At the front of an elliptical trainer's pedal arm, a joint hangs the arm from a swinging lever. This part sits on the arm's end and holds the joint's bolt.

Measure from the arm's front end face and its centre line.
- Arm: steel tube, 40 mm wide and 20 mm high, with 4.5 mm corners.
- Bolt axis: across the arm, 24 mm behind the end face and 50 mm above the centre line.
- On the bolt: an M8 bolt with a 40 mm long steel sleeve, which must be clamped tight. Round the sleeve turns the lever's eye, 39.2 mm wide over its bushes.
- The lever is a 25 mm tube that comes down from above and ends 18 mm below the bolt's axis. It rocks fore and aft.
- Load: 750 N upwards and 210 N fore or aft at the bolt, once in each stride.
- Quantity: 40,000 a year.

The sleeve and the arm are both 40 mm wide, so one U of sheet, 40 mm inside, suits both. The arm lies in the bottom of the U and the two cheeks rise past it to the bolt. I make it from 3 mm mild steel in a progressive die, which the quantity pays for, and weld it to the arm. The 3 mm inside bends clear the arm's 4.5 mm corners.

Tightening the bolt draws the cheeks on to the sleeve. The eye keeps its 0.8 mm of side play and turns freely.

Each cheek takes 375 N upwards, which is 16 MPa of bearing pressure on an 8 mm bolt in 3 mm sheet. There is 15 mm from the bolt's axis to the top edge. The U is 42 mm long at its base, ends flush with the arm, and narrows towards the rounded top. Between the arm's upper face and the lever's end there remain about 22 mm for rocking.

The part in CadQuery (millimetres):

```python
"""Fork. x runs forward from the U's rear end and z up from its underside:
the arm's front end face is at x = 42, and its centre line at z = 13.
fork_eye and arm_to are measured from the arm's rear pivot, on that centre line;
fork_shoulder and fork_back are heights from the centre line."""

import cadquery as cq

plate = 3
bolt_hole = 8.5
fork_eye = (746, 50)
arm_w = 40
arm_h = 20
arm_to = 770
fork_len = 42
fork_shoulder = 17
fork_nose = 15


def channel(width, height, thickness, r, x0, x1):
    """A U of sheet along x, with its back on z = 0; width is outside, r inside."""
    outer, inner = (
        cq.Workplane("XY", origin=(x0, 0, t))
        .box(x1 - x0, width - 2 * t, height - t, centered=(False, True, False))
        .edges("|X and <Z")
        .fillet(r + thickness - t)
        for t in (0, thickness)
    )
    return outer.cut(inner)


fork_back, fork_pin = -arm_h / 2 - plate, (fork_eye[0] - arm_to + fork_len, fork_eye[1] + arm_h / 2 + plate)
fork_side = [(0, 0), (fork_len, 0), (fork_len, fork_shoulder - fork_back), (fork_pin[0] + 12, fork_pin[1] + fork_nose),
             (fork_pin[0] - fork_nose, fork_pin[1] + fork_nose), (0, 2 * plate + 2)]
inside = arm_w
t = plate
r = plate
side = fork_side
pin = fork_pin
d = bolt_hole

side_view = (
    cq.Workplane("XZ", origin=(0, 50, 0))
    .polyline(side)
    .close()
    .extrude(100)
    .edges(cq.selectors.NearestToPointSelector((side[3][0], 0, side[3][1])))
    .fillet(12)
    .edges(cq.selectors.NearestToPointSelector((side[4][0], 0, side[4][1])))
    .fillet(14)
)
bolt = cq.Workplane("XZ", origin=(0, 50, 0)).center(*pin).circle(d / 2).extrude(100)

result = channel(inside + 2 * t, 100, t, r, 0, side[1][0]).intersect(side_view).cut(bolt)
```
